- Cover that clamps the roots of a folding paper wheel against its core. The folded wheel also wraps round it.
- Datum: clamping plane z = 0, axle along z; this part lies at z > 0.
- Ten paper tabs, 0.13 mm thick, lie between the two. Core pegs, 1.5 mm in diameter, stand up to z = 1.44 at (1, -11.3) turned by 16.25, 53.1, 90, 126.9 and 163.75 degrees, and half a turn on.
- Core: twelve-sided, 13.5 mm radius before its corners are rounded to 10 mm and 13.04 to 13.15 mm after, with 1.6 mm pilot holes at radius 7.3 mm, 30 and 210 degrees, for 2 × 10 mm screws.
- Two spring packs, 12 mm wide across z = 0 and 0.24 mm thick. Legs toward the axle at x = 0.76 to 1, from the rim to y = -8.8, and half a turn on.
- Connector of 3.2 × 4.25 mm at radius 7.4 mm, 310 degrees; glued here in some wheels.
- A 3 mm square axle passes through; the core takes its torque.
- Ten a year, indoors.

The core takes the torque, so this plate only has to clamp, hold half of each spring leg and continue the drum. I print it in resin, clamping face up: that face comes out smooth, and the 0.5 mm slots stay crisp.

It ends at z = 7. The spring slots reach z = 6.1, which leaves a 0.9 mm wall to keep the strips from creeping sideways. The outline is a twelve-sided figure of 13.5 mm radius, rounded until it is nearly a circle.

Ten pockets of 2.2 mm, 1.7 mm deep, clear the pegs all round, so the plate rests on the paper and not on them.

The screws pass 2.4 mm holes. Their heads sink into 4.4 mm counterbores 2 mm deep, so a 10 mm screw reaches 5 mm into the core. A plain 5 mm bore clears the axle's 4.24 mm corners. The connector's pocket, 3.4 × 4.45 mm, goes right through.

The part in FreeCAD (millimetres):

```python
"""Hub plate."""

import FreeCAD as App
import Part
from FreeCAD import Vector
from math import cos, radians, sin

UP = Vector(0, 0, 1)
HEAD_ROOM = 4.4
LEAD_IN = 0.3
HUB_R = 14.5  # the paper's creases touch this circle where they start
NARROW_SPAN = 32.5
WIDE_SPAN = (180 - 3 * NARROW_SPAN) / 2
PAPER = 0.13
PEG_AT = (1, -11.3)
PEG_L = 1.5
PEG_POCKET_D = 2.2
LEAF_W, LEAF_T, LEAF_BEND_R = 12, 0.06, 0.4
HELPER_ENDS = (43, 37, 25)
LEAF_ROOT, HOOK_L, HOOK_SLOT, LEAF_PLAY = 1.4, 5, 0.5, 0.2  # the roots hook into a slot of the hub, in epoxy
LEAF_PACK_T = (1 + len(HELPER_ENDS)) * LEAF_T
DRUM_R, DRUM_CORNER, DRUM_HALF = 13.5, 10, 7
HUB_PLATE_BORE, HUB_SCREW_R, HUB_SCREW_TURN, HUB_SCREW_SUNK, HUB_SCREW_CLEAR = 5, 7.3, 30, 2, 2.4
SOCKET_R, SOCKET_TURN, SOCKET_W, SOCKET_H, SOCKET_PLAY = 7.4, 310, 4.25, 3.2, 0.2

NARROW, WIDE, LEAFY = NARROW_SPAN, WIDE_SPAN, 0
FACES = 2 * [NARROW, WIDE, NARROW, WIDE, NARROW, LEAFY]  # clockwise, seen from +z


def face_turn(k):
    """The turn about the axle that brings +x along the middle of face k; the leaves lie along x."""
    middle = lambda i: sum(FACES[:i]) + FACES[i] / 2
    return App.Rotation(UP, middle(FACES.index(LEAFY)) - middle(k))


PEGS = [face_turn(k).multVec(Vector(*PEG_AT, 0)) for k, face in enumerate(FACES) if face != LEAFY]
HUB_SCREW_PLACES = [App.Rotation(UP, HUB_SCREW_TURN + turn).multVec(Vector(HUB_SCREW_R, 0, 0)) for turn in (0, 180)]


def drum_half():
    """The half of the drum on one side of the paper tabs, with the slots for the leaves and the pocket for the socket."""
    n = len(FACES)
    angles = [radians((i + 0.5) * 360 / n) for i in range(n)]
    corners = [Vector(DRUM_R * cos(a), DRUM_R * sin(a), PAPER / 2) for a in angles]
    outline = Part.Face(Part.makePolygon(corners + corners[:1]))
    half = outline.extrude(Vector(0, 0, DRUM_HALF - PAPER / 2))
    half = half.makeFillet(DRUM_CORNER, [e for e in half.Edges if e.BoundBox.ZLength > 1])

    h, w = SOCKET_H + SOCKET_PLAY, SOCKET_W + SOCKET_PLAY
    socket = Part.makeBox(h, w, 2 * DRUM_HALF, Vector(SOCKET_R - h / 2, -w / 2, 0))
    socket.rotate(Vector(0, 0, 0), UP, SOCKET_TURN)

    hook = (LEAF_ROOT - LEAF_BEND_R - LEAF_PACK_T, PAPER / 2 + LEAF_PACK_T + LEAF_BEND_R + HOOK_L + LEAF_PLAY - HUB_R)
    slot_h = LEAF_W + LEAF_PLAY
    slot = Part.makeBox(HOOK_SLOT, DRUM_R, slot_h, Vector(hook[0], hook[1] - DRUM_R, -slot_h / 2))
    return half.cut([socket, slot, slot.rotated(Vector(0, 0, 0), UP, 180)])


holes = [Part.makeCylinder(HUB_PLATE_BORE / 2, 2 * DRUM_HALF)]
for peg in PEGS:
    holes.append(Part.makeCylinder(PEG_POCKET_D / 2, PEG_L + LEAD_IN, peg))
for place in HUB_SCREW_PLACES:
    holes.append(Part.makeCylinder(HUB_SCREW_CLEAR / 2, 2 * DRUM_HALF, place))
    holes.append(Part.makeCylinder(HEAD_ROOM / 2, DRUM_HALF, place + Vector(0, 0, DRUM_HALF - HUB_SCREW_SUNK)))

plate = drum_half().cut(holes)

result = plate
Part.show(result)
```
